Please design the metal core of a folding pull handle on the front of a plug-in power supply. Take the pivot axis and the handle's middle as datum.

- Supports: two ears, inner faces 34 mm apart, each with a 2 mm rivet and a washer 0.5 mm high on its inner side.
- Behind: a front plate 4.4 mm behind the axis. The handle folds up and down towards it.
- Beside: an inlet flange from 20.3 mm left of the middle.
- Grip: plastic moulded over the outer bow, 1.1 mm thick on both faces of the core.
- Hand: two fingers need 14 mm between plate and grip. Nothing may reach more than 32 mm from the plate.
- Load: an 80 N pull, perhaps by one finger in the middle.

20,000 a year, indoors.

One finger in the middle is the hard case. Taken as a simple beam 34.6 mm long, a strip 6 mm wide and 1 mm thick sees 80 × 34.6/4/(6 × 1²/6) = 690 MPa. Soft steel would stay bent, so the bail is 420 stainless, blanked and bent in a progressive die and then hardened to spring temper.

The eyes lie inside the ears and their washers, 16 mm from the middle. Each leg then steps out to 17.3 mm, which widens the room for fingers and still leaves the grip clear of the inlet. The eyes have a 3 mm radius, so they turn 1.4 mm clear of the front plate.

The bow's middle line is 15.8 mm from the axis. With the plastic on, 18.6 mm remain between plate and grip, and the whole stands out 21.8 mm. The corners have a 4.5 mm inner radius, generous for strip that is hardened after bending.

The model, in FreeCAD:

```python
"""Bail. About its pivot, standing straight out."""

from math import radians, tan
import FreeCAD as App
import Part
from FreeCAD import Vector

RIVET_HOLE = 2.1
EAR_X = 17
EAR_WIDTH = 6
WAVE = 0.5
BAIL, BAIL_R, BAIL_JOGGLE_Y, BAIL_JOGGLE = 1, 1.5, 3.8, 25
GRIP = 3.2
GRIP_SPAN = 37.8
GRIP_REACH = 17.4
GRIP_START = 8.1
GRIP_CORNER = 6.6


def bent(corners, thickness, radius):
    """Strip of bent sheet, from the corners of its middle line."""
    points = [Vector(x, y, 0) for x, y in corners]
    normals = [Vector(a.y - b.y, b.x - a.x, 0).normalize() for a, b in zip(points, points[1:])]
    turns = list(zip(normals[:1] + normals, normals + normals[-1:]))
    left, right = (
        [p + (m + n) * (side * thickness / 2 / (1 + m.dot(n))) for p, (m, n) in zip(points, turns)]
        for side in (1, -1)
    )
    outline = Part.makePolygon(right + left[::-1] + right[:1])
    strip = Part.Face(outline).extrude(Vector(0, 0, EAR_WIDTH))
    strip.translate(Vector(0, 0, -EAR_WIDTH / 2))
    for a, b, (m, n) in list(zip(left, right, turns))[1:-1]:
        inner, outer = (a, b) if m.cross(n).z > 0 else (b, a)
        for corner, r in ((inner, radius), (outer, radius + thickness)):
            edge = min(strip.Edges, key=lambda e: e.CenterOfMass.distanceToPoint(corner))
            strip = strip.makeFillet(r, [edge])
    return strip


eye_x, leg_x, reach = EAR_X - WAVE - BAIL / 2, (GRIP_SPAN - GRIP) / 2, GRIP_REACH - GRIP / 2
leg = [
    (eye_x, 0),
    (eye_x, BAIL_JOGGLE_Y),
    (leg_x, BAIL_JOGGLE_Y + (leg_x - eye_x) / tan(radians(BAIL_JOGGLE))),
    (leg_x, GRIP_START),
]
eye = Vector(eye_x - BAIL / 2, 0, 0)
axis = Vector(1, 0, 0)

half = (
    bent(leg, BAIL, BAIL_R)
    .fuse(bent([leg[-1], (leg_x, reach), (0, reach)], BAIL, GRIP_CORNER - (GRIP + BAIL) / 2))
    .fuse(Part.makeCylinder(EAR_WIDTH / 2, BAIL, eye, axis))
    .cut(Part.makeCylinder(RIVET_HOLE / 2, BAIL, eye, axis))
)
bail = half.fuse(half.mirror(Vector(0, 0, 0), axis)).removeSplitter()

result = bail
Part.show(result)
```
